A magnetic pen writes through this tip, which must gather the field of a 3 mm round magnet into a fine spot and glide on a 0.3 mm PET screen. The datum is a shoulder inside the pen's plastic nose: in front of it a 2.2 mm hole runs 2 mm to the outside, and behind it a 3.2 mm bore leaves 1.1 mm before the magnet. Children press, chew and pull on it, up to 90 N, and 200,000 are used a year.

Soft steel carries the field well and keeps little of its own, so the tip is C10C wire, cold headed, tumbled and nickel plated against rust.

The 2 mm shank passes the hole with 0.1 mm a side and is 3.5 mm long, so 1.5 mm stands out. Its end is rounded with R0.8 to spare the screen.

The head is 3 mm across and 1 mm thick. It matches the magnet's face and cannot pass the hole. It takes about 7 mm³ of metal, some 2.2 mm of wire or 1.1 diameters, which one blow can form.

The head's R0.2 edges leave only 1.5 mm² of flat on the shoulder. At 90 N that is 60 MPa, so the head will bed into the plastic, and the pull has to be tested.

The model, in OpenSCAD:

```openscad
// Pen tip. A soft steel pole piece that gathers the magnet's field; z = 0 is the underside of its head.

$fn = 96;

TIP_D = 2;
TIP_R = 0.8;
TIP_OUT = 1.5;
TIP_IN = 2;
TIP_HEAD_D = 3;
TIP_HEAD_T = 1;
TIP_HEAD_R = 0.2;

// Points of a quarter circle about c, counterclockwise from angle start
function quarter(c, r, start) =
    let (n = $fn / 4)
    [for (i = [0 : n]) c + r * [cos(start + 90 * i / n), sin(start + 90 * i / n)]];

module pen_tip() {
    length = TIP_IN + TIP_OUT;
    head_x = TIP_HEAD_D / 2 - TIP_HEAD_R;

    rotate_extrude()
        polygon(concat(
            [[0, -length]],
            quarter([TIP_D / 2 - TIP_R, TIP_R - length], TIP_R, -90),
            [[TIP_D / 2, 0]],
            quarter([head_x, TIP_HEAD_R], TIP_HEAD_R, -90),
            quarter([head_x, TIP_HEAD_T - TIP_HEAD_R], TIP_HEAD_R, 0),
            [[0, TIP_HEAD_T]]
        ));
}

pen_tip();
```
